This panel covers the front of a round floor robot, ahead of a hinged lid. Positions are from the robot's centre, heights from its deck. 400,000 a year.

- Top face 8.0 mm high, level with the lid. The straight seam lies 77.5 mm ahead, with a 0.7 mm gap.
- The bumper's rim has an inner radius of 170 mm and moves back 4 mm, and at the same time up to 3 mm aside. Its shelf, 1.7 mm high, passes under the panel's edge.
- A light ring must be trapped: neck 41 x 23 mm, long side fore and aft, centred 117 mm ahead, shoulder 5.6 mm high.
- The deck is 2 mm thick at six 2.5 mm holes: 89.8 and 120.2 mm to either side at 81 mm ahead, and 45 mm to either side at 138 mm.
- Two lid hinges, 24 mm wide, 105 mm to either side, need a stop 4.8 mm high, within 77.9 to 82.5 mm ahead. Their pins, 88 mm ahead, reach 5.3 mm high in cradles that are open at the top, and the panel must keep them in.
- Visible, and wiped with a damp cloth.

The panel has to look flat, trap the ring and the hinge pins, and stop the lid, all from one simple moulding. ABS gives a good visible face, and everything else can stand on the underside, so a two-part mould without slides is enough.

The sheet fills the height between ring shoulder and top face: 8.0 − 5.6 = 2.4 mm. Its radius is 163.4 mm. Pushed back and aside at once, the rim comes in by √(4² + 3²) = 5 mm, to 165 mm, which leaves 1.6 mm. The edge rolls down to a lip 4.1 mm above the deck, still 2.4 mm clear of the bumper's shelf.

Six bosses of 4.6 mm stand on the deck over its holes. Screws of 2.2 x 6.5 mm from below get 4.5 mm of thread, and the blind pilots stop 2.6 mm under the visible face.

A pad 0.8 mm thick stops each hinge. It lies between two of the bosses, so the push goes straight into screws. The sheet's underside passes 5.6 − 5.3 = 0.3 mm above the hinge pins and keeps them in their cradles. The key slot is 0.1 mm larger than the ring all round.

The part in CadQuery (millimetres):

```python
"""Front panel. Ahead is -y, and z counts from the floor, 73 mm below the top of the deck."""

import math
import cadquery as cq

THICK = 2.5
DRAFT = 0.5
SMALL_BOSS = 4.6
SMALL_PILOT = 1.75
HEIGHT = 82.0
PANEL_R = 163.4
PANEL_TOP = 81.0
PANEL_UNDER = 78.6
SEAM_Y, SEAM_GAP = -77.5, 0.7
KEY_Y = -117.0
KEY_L = 41.0
KEY_W = 23.0
DECK_TOP = 73.0
HINGE_X = 105.0
HINGE_Y = -88.0
HINGE_T = 24.0
STOP_PAD = 0.8
PANEL_SCREWS = [*((s * HINGE_X + t * (HINGE_T / 2 + 3.2), HINGE_Y + 7) for s in (1, -1) for t in (1, -1)), (-45, -138), (45, -138)]


def post(x, y, z0, z1, d, draft=DRAFT):
    """A boss or cored hole from z0 to z1, where it is d across."""
    length = abs(z1 - z0)
    return cq.Solid.makeCone(
        d / 2 + length * math.tan(math.radians(draft)), d / 2, length,
        cq.Vector(x, y, z0), cq.Vector(0, 0, z1 - z0),
    )


def top_disc():
    """Front panel and lid together: flat, rolling off to a lip at the edge."""
    edge, lip = PANEL_TOP - 1.1, PANEL_UNDER - 1.5
    return (
        cq.Workplane("YZ")
        .moveTo(PANEL_R, lip)
        .lineTo(PANEL_R - 1.6, lip)
        .lineTo(PANEL_R - 3, PANEL_UNDER - 0.6)
        .lineTo(PANEL_R - 14, PANEL_UNDER)
        .lineTo(0, PANEL_UNDER)
        .lineTo(0, PANEL_TOP)
        .lineTo(PANEL_R - 22, PANEL_TOP)
        .tangentArcPoint((PANEL_R - 0.8, edge), relative=False)
        .radiusArc((PANEL_R, edge - 0.7), 0.85)
        .close()
        .revolve(360, (0, 0), (0, 1))
    )


seam = SEAM_Y - SEAM_GAP / 2
panel = top_disc().intersect(
    cq.Workplane("XY", origin=(-200, -200, DECK_TOP))
    .box(400, seam + 200, HEIGHT - DECK_TOP, centered=False)
)

# A pad that stops each hinge, between two screw bosses
panel = panel.union(
    cq.Workplane("XY", origin=(0, 0, PANEL_UNDER - STOP_PAD))
    .pushPoints([(s * HINGE_X, HINGE_Y + 5.5) for s in (1, -1)])
    .box(HINGE_T + 6.4, seam - (HINGE_Y + 5.5), STOP_PAD + 0.3, centered=(True, False, False))
)
for x, y in PANEL_SCREWS:
    panel = panel.union(cq.Workplane(obj=post(x, y, PANEL_UNDER + 0.3, DECK_TOP, SMALL_BOSS)))
for x, y in PANEL_SCREWS:
    panel = panel.cut(cq.Workplane(obj=post(x, y, DECK_TOP, PANEL_UNDER - 0.2, SMALL_PILOT)))

panel = panel.cut(
    cq.Workplane("XY", origin=(0, KEY_Y, PANEL_UNDER))
    .slot2D(KEY_L + 0.2, KEY_W + 0.2, 90)
    .extrude(THICK)
)

result = panel
```
